- Fills the gap between a size 25 guide block, or a rail brake with the same screw pattern, and a milled seat on a welded carriage.
- Block face: 48 mm wide, 84 mm long, four M6 threads on a 35 mm square at its centre.
- Tightest seat: a pocket 56 × 68 mm with 6.5 mm corner radii, on the same centre.
- Gap: 2 mm nominal. It differs from seat to seat and is measured at assembly.
- Load: pressed between the faces. At a hard stop one block may carry up to 10 kN.
- Dry, dusty space above a plasma cutting cell.
- 480 a year.

Every gap is different, so the thickness has to be adjustable at the bench. I laser-cut the blank from 2.5 mm DC01 sheet and grind it to the measured gap, 2 mm nominal. That leaves 0.5 mm to work with. A stack of foils would also fit, but would be springy under a guide.

The plate is 48 × 58 mm. It takes the full width of the block and leaves 4 and 5 mm of room in the pocket, so its 2 mm corners stay clear of the pocket's radii. With four 6.6 mm holes on the 35 mm square, about 2,650 mm² remains, and 10 kN presses on it with only 4 MPa. Soft sheet is enough. Oil protects the ground face, since paint would spoil the thickness.

The model, in build123d:

```python
"""Guide shim."""

import math
from build123d import *

CLEARANCE = {3: 3.4, 4: 4.5, 5: 5.5, 6: 6.6, 8: 9, 10: 11, 12: 13.5}
BLOCK = (48, 84, 30)
BLOCK_HOLES = 35
SHIM = 2


def polar(r, angle):
    return r * math.cos(math.radians(angle)), r * math.sin(math.radians(angle))


def square_of(x, y=None):
    return [(a * x / 2, b * (y or x) / 2) for a, b in ((1, 1), (-1, 1), (-1, -1), (1, -1))]


def outline(*corners):
    """A face in XY. A corner is (x, y) or (x, y, chamfer); ("arc", x, y) is a point on an arc between its neighbours."""
    points = []
    for before, corner, after in zip(corners[-1:] + corners, corners, corners[1:] + corners[:1]):
        if corner[0] == "arc":
            points.append((Vector(corner[1:]), True))
        elif len(corner) == 3:
            here = Vector(corner[:2])
            points += [(here + (Vector(other[:2]) - here).normalized() * corner[2], False) for other in (before, after)]
        else:
            points.append((Vector(corner), False))
    edges = []
    for k, (point, on_arc) in enumerate(points):
        (following, curved), (last, _) = points[(k + 1) % len(points)], points[(k + 2) % len(points)]
        if not on_arc:
            edges.append(Edge.make_three_point_arc(point, following, last) if curved else Edge.make_line(point, following))
    face = Face(Wire(edges))
    return face if face.normal_at().Z > 0 else -face


def half_section(*corners):
    """The half section of a round piece, from (radius, z) corners."""
    return Plane.XZ * outline(*corners)


def belt(*circles):
    """The face inside a belt laid anticlockwise round circles (x, y, radius); a negative radius makes a hollow."""
    ways = []
    for (x0, y0, r0), (x1, y1, r1) in zip(circles, circles[1:] + circles[:1]):
        ways.append(math.degrees(math.atan2(y1 - y0, x1 - x0) - math.acos((r0 - r1) / math.hypot(x1 - x0, y1 - y0))))
    corners = []
    for (x, y, r), first, last in zip(circles, ways[-1:] + ways, ways):
        sweep = (last - first) % 360 if r > 0 else -((first - last) % 360)
        start, middle, end = [(x + u, y + v) for u, v in (polar(r, first + sweep * part) for part in (0, 0.5, 1))]
        corners += [start, ("arc", *middle), end]
    return outline(*corners)


def rounded(width, height, r, x=0, y=0):
    return belt(*[(x + u, y + v, r) for u, v in square_of(width - 2 * r, height - 2 * r)])


def cut_round(*corners):
    add(Solid.revolve(half_section(*corners), 360, Axis.Z), mode=Mode.SUBTRACT)


def bore(d, depth, lead_in=0.0):
    """A flat-bottomed or through hole, down from each active location."""
    mouth = [(d / 2 + lead_in, 0), (d / 2, -lead_in)] if lead_in else [(d / 2, 0)]
    cut_round((0, 0), *mouth, (d / 2, -depth), (0, -depth))


def holes(spots, d, level, depth):
    with Locations(*[(x, y, level) for x, y in spots]):
        bore(d, depth)


with BuildPart() as shim:
    extrude(rounded(BLOCK[0], BLOCK[0] + 10, 2), SHIM)
    holes(square_of(BLOCK_HOLES), CLEARANCE[6], SHIM, SHIM)

result = shim.part
```
